A tool flange hangs on the end of a robot's shaft, above food. This part clamps it there.

Datum: the shaft's axis and the shoulder that the flange butts against. Depths run downward.

- Shaft: 12 mm across, with a notch cut to a flat 4.5 mm from the axis. The notch is 11 mm long from the shoulder, and the shaft is full round again below it.
- Flange: a disc 40 mm across. Above the disc, half a hub ends in a flat face 3.5 mm from the axis, with two M4 threads 9 mm deep, 10 mm either side of the axis and 5.5 mm down.
- A rubber sleeve is stretched over the 40 mm outline, so nothing may stand out.
- Torque: up to 9.8 Nm either way.
- If the screws work loose, the flange must not drop.
- 150 a year.

The clamp completes the flange's half hub: a segment of a 40 mm circle, milled from 6061, tumbled and anodised.

Its flat face bears on the floor of the shaft's notch and stays 1 mm short of the half hub, so the screws' whole pull goes into the shaft. With about 2 kN from each M4, the flat, 7.9 mm wide, resists turning with 4000 × 0.004 = 16 Nm, before any friction and against 9.8.

The clamp is 10.7 mm thick in a notch 11 mm long. The full round of the shaft below it overlaps by 1.5 mm, so a slack clamp still catches and the flange stays on until the screws have backed out by about two turns. Thread locker keeps them from getting that far.

Counterbores of 7.5 mm leave 4 mm under the screw heads and bury them within the outline, clear of the rubber sleeve. An M4x12 then has 7 mm of thread in the flange. The two outer corners are rounded to 0.5 mm for the sleeve's sake.

The model, in FreeCAD:

```python
"""Flange clamp."""

import math

import FreeCAD as App
import Part
from FreeCAD import Vector

CLEAR = {3: 3.4, 4: 4.5, 5: 5.5, 6: 6.6, 8: 9, 10: 11, 12: 14}
LEAD_IN = 0.5
COUNTERBORE = (7.5, 4.5)
SHAFT_FLAT = 4.5
TOOL_H = 20
TOOL_DISC = 9
TOOL_SCREW_Y = 10
TOOL_SCREW_SEAT = 8.5
CLAMP_H = 10.7
TOOL_D = 40


def bore(shape, d, x0, x1, at):
    """Cuts round holes along x between two levels."""
    holes = [Part.makeCylinder(d / 2, x1 - x0, Vector(x0, y, z), Vector(1, 0, 0)) for y, z in at]
    return shape.cut(Part.makeCompound(holes))


# places are (y, z), levels are x
TOOL_BOSS_H = TOOL_H - TOOL_DISC
TOOL_SCREWS = [(s * TOOL_SCREW_Y, -TOOL_BOSS_H / 2) for s in (-1, 1)]


def clamp_plan():
    r = TOOL_D / 2
    # centre of the corner rounding, tangent to the flat and the rim
    cx = SHAFT_FLAT + LEAD_IN
    cy = math.sqrt((r - LEAD_IN) ** 2 - cx ** 2)
    k = r / (r - LEAD_IN)

    flat_low, flat_high = Vector(SHAFT_FLAT, -cy, 0), Vector(SHAFT_FLAT, cy, 0)
    rim_low, rim_high = Vector(cx * k, -cy * k, 0), Vector(cx * k, cy * k, 0)
    edges = [
        Part.LineSegment(flat_low, flat_high).toShape(),
        Part.Arc(flat_high, Vector(cx, cy + LEAD_IN, 0), rim_high).toShape(),
        Part.Arc(rim_high, Vector(r, 0, 0), rim_low).toShape(),
        Part.Arc(rim_low, Vector(cx, -cy - LEAD_IN, 0), flat_low).toShape(),
    ]
    return Part.Face(Part.Wire(edges))


part = clamp_plan().extrude(Vector(0, 0, -CLAMP_H))
part = bore(part, CLEAR[4], 0, TOOL_D, TOOL_SCREWS)
part = bore(part, COUNTERBORE[0], TOOL_SCREW_SEAT, TOOL_D, TOOL_SCREWS)

result = part
Part.show(result)
```
